This upright shaft joins a frameless motor to the strain-wave reducer that turns a robot's turret on its base, at up to 4000 rpm and 7 N m, with 250 N of thrust either way from the reducer's wave generator. In heights above the mounting plane it carries an encoder ring and brake disc (bores 34 mm with a flat, from 20.5 to 44 mm), a floating 6807 bearing (35 × 47 × 7, from 44), a magnet ring (bore 44, 54 to 74), a locating 6808 (40 × 52 × 7, from 78), a seal sleeve (bore 34, 85 to 93) and the wave generator (bore 34 with a flat, 93 to 110, held by a 34 × 1.5 circlip), and it ends in a 32 mm lip seal at 120 to 124 mm, below a ledge at 128 mm. Grease fills the space between the seals; 200 shafts are needed a year.

The order of the neighbours sets the steps. The magnet ring slides on from below against a 48 mm collar, and the lower bearing against a 38 mm shoulder. From above, the 6808 meets a 43 mm shoulder; sleeve and wave generator stack on it up to the circlip's groove, so thrust passes through faces and not through a fit.

C45 is turned in two chuckings, and two flats 1 mm deep are milled. The lip rubs at π × 0.032 × 4000 / 60 = 6.7 m/s, so its land is induction hardened to 55 HRC and ground; the journals are only ground.

The lip faces the grease, so the shaft's end enters against it. A plain lead-in of 0.5 mm at 45° would narrow it only to 30.95 mm, about the free bore of such a lip, which could catch and fold back. So the end has a polished taper 1 mm deep and 3 mm long, down to 29.95 mm. It starts at 123 mm, 1.5 mm above the lip's contact. The bore's edge there is only deburred, since a 0.5 mm chamfer would meet the taper in a knife edge.

A 29 mm bore runs right through and takes out about 0.55 kg. It leaves 1.5 mm of wall at the flats, where 7 N m causes only about 3 MPa of shear.

The model, in CadQuery:

```python
"""J1 hollow shaft."""

import cadquery as cq

LEAD = 0.5
SLIP = 0.04
PRESS = 0.01

SIZE_32_LENGTH = 44
J1_RING = 134
J1_CAN_END = 51
J1_ENCODER = 21
J1_BEARING = (40, 52, 7)
J1_FLOATING = (35, 47, 7)
J1_CAP_SEAL = (32, 42, 4)


def journal(bearing):
    return bearing[0] + PRESS


def turned_section(start, outside, bore):
    """outside: steps as (diameter, z at their end), from z = start upward. Every outer corner has a lead-in."""
    starts = [start, *(z for _, z in outside)]
    points = [cq.Vector(d / 2, z) for (d, end), begin in zip(outside, starts) for z in (begin, end)]
    points += [cq.Vector(bore / 2, starts[-1]), cq.Vector(bore / 2, start)]
    section = []
    for before, here, after in zip(points[-1:] + points, points, points[1:] + points[:1]):
        a, b = here - before, after - here
        lead = min(LEAD, 0.4 * a.Length, 0.4 * b.Length)
        if a.cross(b).z > 0 and lead > 0.1:
            section += [here - a.normalized() * lead, here + b.normalized() * lead]
        else:
            section.append(here)
    return section


def shaft_flat(d, z0, z1):
    """A flat 1 deep on +x, for a D-shaped bore or a set screw."""
    return cq.Workplane("XY").box(1.5, d, z1 - z0, centered=(False, True, False)).translate((d / 2 - 1, 0, z0))


J1_SPLINE = J1_RING - SIZE_32_LENGTH
J1_WALL, J1_NOSE, J1_BORE, J1_ROTOR = J1_SPLINE - 12, 34, 29, (74, 44, 54, 74)
J1_CAM = (J1_SPLINE + 3, J1_SPLINE + 20)
J1_LAND = J1_CAP_SEAL[0] - 0.05
J1_SHAFT_TOP = 126
J1_BLANK_TOP = J1_SHAFT_TOP + 1  # faced off with the taper, so the bore's edge keeps no chamfer
J1_TAPER = (1, 3)  # depth and length; polished, for the end enters against the seal's lip
J1_LOW = J1_CAN_END - J1_FLOATING[2]
J1_CIRCLIP = (32.3, J1_CAM[1], 1.6)  # DIN 471, 34 x 1.5
J1_BEARING_TOP = J1_WALL + J1_BEARING[2]

section = turned_section(
    J1_ENCODER - 0.5,
    [
        (J1_NOSE - 0.02, J1_LOW + 0.3),
        (journal(J1_FLOATING), J1_CAN_END),
        (38, J1_ROTOR[2] - 1),
        (J1_ROTOR[1] - SLIP, J1_ROTOR[3]),
        (48, J1_WALL - 2),
        (43, J1_WALL),
        (journal(J1_BEARING), J1_BEARING_TOP - 0.2),
        (J1_NOSE - 0.02, J1_CAM[1] + 4),
        (J1_LAND, J1_BLANK_TOP),
    ],
    J1_BORE,
)
shaft = cq.Workplane("XZ").polyline(section).close().revolve(360, (0, 0, 0), (0, 1, 0))

# ring groove
groove_d, groove_start, groove_wide = J1_CIRCLIP
ring_groove = (
    cq.Workplane("XY", origin=(0, 0, groove_start))
    .circle(groove_d)
    .circle(groove_d / 2)
    .extrude(groove_wide)
)

# lower flat, upper flat
lower_flat = shaft_flat(J1_NOSE, J1_ENCODER - 2, J1_LOW + 0.2)
upper_flat = shaft_flat(J1_NOSE, J1_CAM[0], J1_CAM[1] + 5)

# seal taper: the end faced off at top and tapered to spread a lip seal; the bore's edge stays square
depth, length = J1_TAPER
small, large = J1_LAND / 2 - depth, J1_LAND / 2 + depth
seal_taper = (
    cq.Workplane("XZ")
    .polyline([
        (0, J1_SHAFT_TOP),
        (small, J1_SHAFT_TOP),
        (large, J1_SHAFT_TOP - 2 * length),
        (large, J1_SHAFT_TOP + 2),
        (0, J1_SHAFT_TOP + 2),
    ])
    .close()
    .revolve(360, (0, 0, 0), (0, 1, 0))
)

result = shaft.cut(ring_groove).cut(lower_flat).cut(upper_flat).cut(seal_taper)
```
